In a C-frame press, this piece joins the cylinder to two side plates and passes on the full press force of 30 kN, which pushes the cylinder upward. Datum: the ram's axis and the side plates' jaws, which face down.

1. Side plates: 30 mm thick, inner faces 250 mm apart. Jaws are flat from 120 mm in front to 110 mm behind the axis.
2. They have holes for M8 screws 80 mm either side of the axis and an 8 mm dowel on it, all 10 mm above the jaws.
3. Cylinder nose: 97.95 mm pilot under a flange 128 mm across and 10 mm thick. The flange's underside sits 10 mm above the jaws.
4. The barrel, 130 mm across, stands on the flange. Eight M8 threads on a 115 mm circle open downward; the circle may be turned to suit.
5. The nose's seal is changed from below.
6. Nothing may hang more than 20 mm below the jaws.
7. 120 needed yearly.

The force pushes up, so the plate should bear upward on the jaws and leave its screws unloaded. It is milled with a 15 mm lip that reaches 30 mm under each side plate, and a 35 mm body that fits between them. Four M8 threads and two reamed dowel holes in its sides locate it and carry the cylinder's weight. The dowel holes are drilled and reamed through the side plates at assembly, with the lip jacked onto the jaws, a mandrel lining the plate's bore up with the bed's, and the screws tight. Reamed beforehand, they could hold the lip off the jaws and load the dowels.

A 98 mm bore goes right through, so the seal can be reached from below, and a 131 mm recess, 10 mm deep, takes the flange. The bore leaves only 122 of 220 mm at the middle, where bending is greatest. The eight counterbored screw holes are therefore turned 22.5 degrees, so none lies on that line.

Each side carries 15 kN. With a lever of about 102 mm that makes 1.5 kN m, and on a section modulus of 20,300 mm³ about 76 MPa. S355 gives a wide reserve for repeated loading.

The model, in CadQuery:

```python
"""Head plate. The origin is on the ram's axis at the plate's underside, 15 mm below the jaws; z points up and y to the back."""

import cadquery as cq

SIDES = (-1, 1)
M8_PITCH = 1.25
M8_DRILL = 6.8
M8_CLEAR = 9
LEAD_IN = 0.5
AXIS_Y = 310
FRAME_W = 310
PLATE_T = 30
FRAME_FRONT = 190
INSIDE_W = FRAME_W - 2 * PLATE_T
CROSS_T = 35
CROSS_BACK = 100
LIP_T = 15
HEAD_SCREW_AT = 80
DOWEL_D = 8
DOWEL_L = 30
DOWEL_HOLE = DOWEL_L / 2 + 1
M8_SINK = (14, 9)
BOLT_CIRCLE = 115
BOLTS = 8
FOOT_TURN = 180 / BOLTS  # the cylinder's screws straddle the plate's middle, where it bends most
BUSH_PILOT = 98
BUSH_FLANGE_T = 10
BUSH_RECESS = 131

JAW_HOLE_UP = (LIP_T + CROSS_T) / 2
HEAD_FRONT = FRAME_FRONT - AXIS_Y
DEPTH = CROSS_BACK - HEAD_FRONT
MIDDLE = (0, (HEAD_FRONT + CROSS_BACK) / 2, 0)

# shouldered plate
plate = (
    cq.Workplane("XY", origin=MIDDLE)
    .box(FRAME_W, DEPTH, LIP_T, centered=(True, True, False))
    .union(cq.Workplane("XY", origin=MIDDLE).box(INSIDE_W, DEPTH, CROSS_T, centered=(True, True, False)))
)

# seat of the cylinder's nose
plate = (
    plate.faces(">Z").workplane(origin=(0, 0, 0))
    .cboreHole(BUSH_PILOT, BUSH_RECESS, BUSH_FLANGE_T)
)
plate = plate.faces(">Z").edges("%CIRCLE").chamfer(LEAD_IN)
plate = (
    plate.edges("%CIRCLE")
    .edges(cq.selectors.RadiusNthSelector(0))
    .edges(">Z")
    .chamfer(LEAD_IN)
)

# the cylinder's screws, from below
plate = (
    plate.faces("<Z").workplane(origin=(0, 0, 0))
    .polarArray(BOLT_CIRCLE / 2, FOOT_TURN, 360, BOLTS)
    .cboreHole(M8_CLEAR, *M8_SINK)
)

# reamed dowel holes and tapped M8 holes in the shoulders
screws = [(-HEAD_SCREW_AT, 0), (HEAD_SCREW_AT, 0)]
for s in SIDES:
    shoulder = cq.Workplane(cq.Plane(origin=(s * INSIDE_W / 2, 0, JAW_HOLE_UP), xDir=(0, 1, 0), normal=(s, 0, 0)))
    plate = (
        plate.copyWorkplane(shoulder).pushPoints([(0, 0)]).hole(DOWEL_D, DOWEL_HOLE)
        .copyWorkplane(shoulder).pushPoints([(0, 0)]).hole(DOWEL_D - 0.2, DOWEL_HOLE + 1)
        .copyWorkplane(shoulder).pushPoints(screws).hole(8, 18)
        .copyWorkplane(shoulder).pushPoints(screws).hole(M8_DRILL, 18 + 3 * M8_PITCH)
    )

result = plate
```
